- Encloses a sweeper's vacuum blower, quiets it and lets its exhaust out downward.
- Datum: blower axis, at the underside of the steel shelf from which everything hangs.
- Blower: 168 mm across, reaching 121 mm below the shelf. Its air inlet has a 46 mm bore.
- Sound-absorbing foam, 10 mm thick, will be glued inside the left and right walls.
- Shelf: four M4 threads at 111 mm ahead of and behind the axis, 60 mm to each side.
- Room: 134 mm below the shelf, where a fixed steel post ends; a motor moves underneath too, a little lower.
- Two leads, 6 and 3 mm thick, must reach the blower from below.
- Load: its own weight and the foam's.
- 600 a year.

The depth is nearly given: more than 121 mm for the blower, less than 134 mm for the post below. I make the box 130 mm deep, which leaves 7 mm under the blower.

In plan it is 200 × 200 mm. With foam on two walls, 4 mm remains on each side of the blower.

It is one blank of 2 mm S235, laser-cut and bent, with no welds. Front and rear walls end in ears, turned outward, with 4.5 mm holes for the shelf's threads. The ears are bent first, while the walls are still flat, then the left and right walls, and last front and rear, which swing in between them. In their lowest 6 mm the walls stop short of the corners so that the bends don't collide. Over their whole height, this would leave four slits 3.5 mm wide, about 1,800 mm² in all, that let air and noise out sideways. Above those 6 mm, the left and right walls are therefore 200 mm wide, and front and rear 194 mm, which leaves slits of 1 mm, about 600 mm² in all with the gaps below them.

Five slots in the floor, 110 mm long, let the air out: four are 8 mm wide, and the middle one 32 mm. Together they open 6,300 mm² with the middle one's edging in place, against 1,660 mm² at the inlet, so they hardly throttle. The leads come in through the middle one, which gets rubber edging for 2 mm sheet all round, 2 mm thick. In an 8 mm slot, the 6 mm lead would have only 1 mm on each side to a bare steel edge, which can chafe it through to a short as the blower shakes. The leads rise 10 mm to each side of the axis: a slot of 28 mm would press its rubber against the thicker one, and 32 mm keeps it 1 mm clear. Under the floor, the edging leaves 2 of the 4 mm above the post.

CAD program (build123d, mm):

```python
"""Muffler. An open box that hangs under the shelf; its rim is at z = 0."""

import math
from build123d import *

def both_sides(half, axis=1):
    """Corners of one half, and their mirror image in that coordinate."""
    return [*half, *(tuple(-v if k == axis else v for k, v in enumerate(c)) for c in reversed(half))]


MUFFLER = (200, 200, 130)
MUFFLER_T = 2
MUFFLER_RELIEF, MUFFLER_SLIT = 6, 1  # height of the corner reliefs round the floor's bends, and the slits left above them
LEAD_SLOT_W = 32  # the leads' slot, lined with rubber edging 2 mm thick
FRONT_VIEW, SIDE_VIEW = Plane.YZ, Plane.XZ  # sketches in (y, z) and (x, z)


def rounded(corners, grow=0.0, least=0.0, closed=True):
    """Lines and arcs through corners (u, v, radius), moved to their right by grow; no radius falls under least."""
    spots = [Vector(c[0], c[1]) for c in corners]
    stops = []
    for k, spot in enumerate(spots):
        ahead, behind = (spots[(k + 1) % len(spots)] - spot).normalized(), (spot - spots[k - 1]).normalized()
        if not closed:
            behind, ahead = ahead if k == 0 else behind, behind if k == len(spots) - 1 else ahead
        turn = math.atan2(behind.cross(ahead).Z, behind.dot(ahead))
        outward = (behind + ahead).normalized().cross(Vector(0, 0, 1))
        spot += outward * grow / math.cos(turn / 2)
        if len(corners[k]) > 2 and corners[k][2] and abs(turn) > 1e-6:
            radius = max(corners[k][2] + math.copysign(1, turn) * grow, least)
            reach = radius * abs(math.tan(turn / 2))
            stops.append((spot - behind * reach, spot - outward * math.copysign(radius / math.cos(turn / 2) - radius, turn), spot + ahead * reach))
        else:
            stops.append((spot,))
    edges = []
    for k, stop in enumerate(stops):
        if len(stop) == 3:
            edges.append(Edge.make_three_point_arc(*stop))
        if (closed or k + 1 < len(stops)) and (stops[(k + 1) % len(stops)][0] - stop[-1]).length > 1e-5:
            edges.append(Edge.make_line(stop[-1], stops[(k + 1) % len(stops)][0]))
    return Wire(edges)


def prism(face, plane, start, end):
    """The face, laid on the plane and drawn along its normal from start to end."""
    return Solid.extrude(plane.offset(start) * face, plane.z_dir * (end - start))


def across(face, y0=-500, y1=500):
    """A side view, drawn across the machine from y0 to y1."""
    return prism(face, SIDE_VIEW, -y1, -y0)


SIDES = (1, -1)


def spots(plane, places):
    return [Plane(plane.from_local_coords(tuple(p)), x_dir=plane.x_dir, z_dir=plane.z_dir) for p in places]


def grid(along, across_):
    return [(a * along / 2, b * across_ / 2) for a in SIDES for b in SIDES]


def cutters(holes):
    """Solids for holes given as (plane on the face, diameter, depth)."""
    return [Solid.make_cylinder(d / 2, depth + 3, plane.offset(-depth)) for plane, d, depth in holes]


def bent(line, t, inside=1.0):
    """The section of a sheet t thick that is bent along line, at an inside radius of so many thicknesses."""
    corners = [(u, v, (inside + 0.5) * t) for u, v in line]
    a, b = rounded(corners, t / 2, closed=False), rounded(corners, -t / 2, closed=False)
    ends = [Edge.make_line(p, q) for p, q in ((a.edges()[0] @ 0, b.edges()[0] @ 0), (a.edges()[-1] @ 1, b.edges()[-1] @ 1))]
    return Face(Wire([*a.edges(), *b.edges(), *ends]))


MUFFLER_SCREWS = grid(MUFFLER[0] + 22, 120)

(length, width, depth), t = MUFFLER, MUFFLER_T
x, y, low, relief = (length - t) / 2, (width - t) / 2, t / 2 - depth, MUFFLER_RELIEF - depth
with BuildPart() as box:
    add(across(bent(both_sides([(x, relief), (x, low)], 0), t), 2 * t + 0.5 - width / 2, width / 2 - 2 * t - 0.5))
    add(prism(bent(both_sides([(y, relief), (y, low)], 0), t), FRONT_VIEW, 2 * t + 0.5 - length / 2, length / 2 - 2 * t - 0.5))
    for side in SIDES:  # above the reliefs, front and rear walls fit between the left and right ones, which reach the corners
        add(across(bent([(side * (x + 20), -t / 2), (side * x, -t / 2), (side * x, relief)], t), t + MUFFLER_SLIT - width / 2, width / 2 - t - MUFFLER_SLIT))
        add(Solid.make_box(length, t, -relief, Plane((-length / 2, side * y - t / 2, relief))))
    with BuildSketch(Plane.XY.offset(-depth)):
        with Locations(*[(u, 0) for u in (-50, -30, 30, 50)]):
            SlotOverall(110, 8, rotation=90)
        SlotOverall(110, LEAD_SLOT_W, rotation=90)
    extrude(amount=t, mode=Mode.SUBTRACT)
    add(cutters([(p, 4.5, 2) for p in spots(Plane.XY, MUFFLER_SCREWS)]), mode=Mode.SUBTRACT)

result = box.part
```
